Each landing-gear frame of our drone plugs into a socket under the body with one carbon strut. The strut needs a metal end for that joint.

Datum: strut axis, measured downward from the body. The socket's 18 mm bore runs from its shoulder at 13 to its mouth at 42. A fixed 5 mm pin crosses it at 16. A thumb screw, M4 × 10, enters from one side at 30, parallel to the pin. The strut is an 18 × 16 mm tube that starts at 43. A leg fitting surrounds it from 74 down.

The frame must go in either way round and come out by hand. A 2 g landing puts 32 N m of bending on the joint at the mouth, and 8 N m of twist if one foot touches first. Grit and rain are normal. 80 a year.

Bending is the main load. At the socket's mouth the spigot steps down to 15.8 mm to enter the strut. With its 6 mm bore that section has 379 mm³, so 32 N m gives 84 MPa. I use 7075-T6 and blend the step with a 1 mm radius.

The upper end is 17.94 mm in diameter, 0.06 mm under the bore, and stands on the socket's shoulder. A 5.06 mm slot drops over the pin and takes the twist. It is 0.5 mm deeper than the pin needs, so the shoulder carries the landing. The M4 thread goes through both walls, so the frame fits either way round and the screw only keeps it in.

The bonded plug reaches down to 88, 14 mm inside the leg fitting, so the tube is nowhere left alone between them. Its last 18 mm are bored to 12 mm, which softens the end and eases the load into the glue.

The part is turned, then slotted and tapped. It is anodised before bonding, because bare aluminium corrodes against carbon in the rain; 17.94 and 5.06 mm are the sizes after anodising.

CAD program (build123d, mm):

```python
"""Strut spigot. z points up the strut, so depths below the body are negative. Bonded into the strut, as far as the leg fitting. Its slot takes the twist on the socket's cross pin, either way round; the thumb screw only keeps it in."""

import math
from build123d import *

GLUE = 0.2  # play on the diameter of a bonded tube
LEAD_IN = 0.5
STRUT_D = 18
STRUT_BORE = 16
SOCKET_FROM = 13
SOCKET_TO = 42
SOCKET_LOCK = 30
CROSS_SLOT_W = 5.06
CROSS_SLOT_TO = 19
SPIGOT_PLAY, SPIGOT_PLUG, SPIGOT_BORE, SPIGOT_FILLET, SPIGOT_END = 0.06, 46, 6, 1, (12, 18)


def facing(at, way):
    """A place whose z points that way."""
    return Plane(origin=at, z_dir=way).location


LOW = (Align.CENTER, Align.CENTER, Align.MIN)


def rod(at, along, d, length, mode=Mode.ADD):
    with Locations(facing(at, along)):
        Cylinder(d / 2, length, align=LOW, mode=mode)


def bore(at, along, d, length):
    rod(at, along, d, length, Mode.SUBTRACT)


def slab(x, y, z, mode=Mode.ADD):
    """A box between two values on each axis."""
    with Locations((sum(x) / 2, sum(y) / 2, sum(z) / 2)):
        Box(abs(x[1] - x[0]), abs(y[1] - y[0]), abs(z[1] - z[0]), mode=mode)


r, plug, c, end, blend = (STRUT_D - SPIGOT_PLAY) / 2, (STRUT_BORE - GLUE) / 2, LEAD_IN, -SOCKET_TO - SPIGOT_PLUG, SPIGOT_FILLET
inner, (hollow, deep) = SPIGOT_BORE / 2, SPIGOT_END
with BuildPart() as piece:
    with BuildSketch(Plane.XZ) as half:
        Polygon((inner, -SOCKET_FROM), (inner, end + deep), (hollow / 2, end + deep), (hollow / 2, end), (plug - c, end), (plug, end + c), (plug, -SOCKET_TO), (r, -SOCKET_TO),
                (r, -SOCKET_FROM - 1), (r - 1, -SOCKET_FROM), align=None)
        fillet(half.vertices().filter_by(lambda v: math.dist((v.X, v.Y), (plug, -SOCKET_TO)) < 0.01), blend)
    revolve(axis=Axis.Z)
    slab((-CROSS_SLOT_W / 2, CROSS_SLOT_W / 2), (-STRUT_D, STRUT_D), (-CROSS_SLOT_TO, 0), Mode.SUBTRACT)
    bore((0, -STRUT_D / 2, -SOCKET_LOCK), (0, 1, 0), 4, STRUT_D)

result = piece.part
```
